I need the input shaft for a small strain wave gearbox in a robot's wrist. A bevel gear drives it at up to 5,200 rpm, with peaks of 0.95 N m. Measure from the inner face of the main bearing, positive toward the gear:

- main bearing 698 (8 × 19 × 6), 0 to 6;
- bevel gear, bore 8, hub 6 to 19, the middle of its teeth at 18.4 and 10.6 mm off the axis, with a keyway for a 2 × 2 × 10 key that reaches 0.8 mm into the hub; it must be pulled tight against the bearing;
- lip seal, 10 mm shaft, −7 to −2;
- wave generator, bore 8, −18.9 to −7.8, held by two M3 set screws at −16.4, 90° apart;
- tail bearing 4 × 8 × 3, −38.4 to −35.4, in a pocket narrower than the 8 mm shaft's clearance; the pocket's mouth is at −32.4.

Grease on the gearbox's side. One per arm, 300 arms a year.

It is a stepped shaft, 57 mm long, turned from C45 bar.

A 10 mm collar from −7.8 to 0 does three jobs: the bearing seats on one end, the wave generator on the other, and the seal runs on it. The lip slides at π×0.01×5,200/60 = 2.7 m/s, so this track is induction hardened and ground.

The shaft's gear end stops at 18.6, 0.4 mm short of the hub's face. An M3 screw in the shaft's end therefore pulls hub and bearing ring against the collar, not against the shaft. The keyway is 1.2 mm deep. At 0.95 N m the key's flank carries 950/4/(8×0.8) = 37 MPa.

A short flat, closed at both ends, lies under one set screw and holds the wave generator lengthways as well. At −31.4, 1 mm before the pocket, the shaft steps down to 4 mm for the tail bearing. That end carries no torque. The plain 8 mm part sees 16×950/(π×8³) = 9 MPa of shear from the torque. The tooth force of 950/10.6 = 90 N acts 15.4 mm from the bearing's middle, and adds 32×90×15.4/(π×8³) = 28 MPa of bending there. Together that is √(28² + 3×9²) = 32 MPa, which leaves ample room for the keyway.

The model, in CadQuery:

```python
"""Twist shaft; z points toward the gear, and the main bearing's inner face is at z = 14."""

import cadquery as cq

PITCH = {2.5: 0.45, 3: 0.5, 4: 0.7, 5: 0.8, 6: 1, 8: 1.25, 10: 1.5, 12: 1.75}
SHAFT = 8
SHAFT_FLAT = 3.5
SHAFT_COLLAR = 10
PARALLEL_KEY_B = 2  # width
PARALLEL_KEY_L = 10  # length over the round ends
HUB_KEY, KEYWAY, KEY_FROM = (PARALLEL_KEY_B, PARALLEL_KEY_L), (1.2, 1), 0.3  # DIN 6885 A 2 x 2 x 10; its depth in shaft and hub; from the hub's nose
HUB_PROUD = 0.4
WAVE_TOP = 6.2
WAVE_SET = -2.4
CUP_DEEP = 21.4
CUP_PILOT = 3
CAP_END = 20
SMALL_BEARING = (8, 19, 6)
TAIL_BEARING = (4, 8, 3)
MITRE_MOUNT = 23

CAP_BEARING = CAP_END - SMALL_BEARING[2]
MITRE_NOSE = 10  # from the apex to the gear's front
TAIL_END = -CUP_DEEP - TAIL_BEARING[2]
TAIL_ROOT = CUP_PILOT + 1 - CUP_DEEP

end = CAP_END + MITRE_MOUNT - MITRE_NOSE - HUB_PROUD
tail_r, shaft_r, collar_r = TAIL_BEARING[0] / 2, SHAFT / 2, SHAFT_COLLAR / 2

# The turned shaft, with its chamfers in the profile
shaft = (
    cq.Workplane("XZ")
    .polyline([
        (0, TAIL_END),
        (tail_r - 0.3, TAIL_END), (tail_r, TAIL_END + 0.3),
        (tail_r, TAIL_ROOT),
        (shaft_r - 0.5, TAIL_ROOT), (shaft_r, TAIL_ROOT + 0.5),
        (shaft_r, WAVE_TOP),
        (collar_r, WAVE_TOP),
        (collar_r, CAP_BEARING - 0.4), (collar_r - 0.4, CAP_BEARING),
        (shaft_r, CAP_BEARING),
        (shaft_r, end - 0.3), (shaft_r - 0.3, end),
        (0, end),
    ])
    .close()
    .revolve(360, (0, 0, 0), (0, 1, 0))
)

# The wave generator's flat is closed, and holds it along the shaft
flat = (
    cq.Workplane("XY", origin=(SHAFT_FLAT, 0, WAVE_SET - 2))
    .box(SHAFT, 2 * SHAFT, 4, centered=(False, True, False))
)

# Keyway for the hub behind the bearing
width, length = HUB_KEY
keyway = (
    cq.Workplane("YZ", origin=(SHAFT / 2 - KEYWAY[0], 0, CAP_END + KEY_FROM + length / 2))
    .slot2D(length, width, 90)
    .extrude(SHAFT / 2)
)

# End screw: a blind hole is drilled three pitches deeper than its thread
screw, depth = 3, 7
core = screw - PITCH[screw]
deep = depth + 3 * PITCH[screw]
end_thread = (
    cq.Workplane("XZ", origin=(0, 0, end))
    .polyline([
        (0, 0),
        (screw / 2, 0),
        (screw / 2, -depth),
        (core / 2, -depth),
        (core / 2, -deep),
        (0, -deep - 0.18 * core),
    ])
    .close()
    .revolve(360, (0, 0, 0), (0, 1, 0))
)

result = shaft.cut(flat).cut(keyway).cut(end_thread)
```
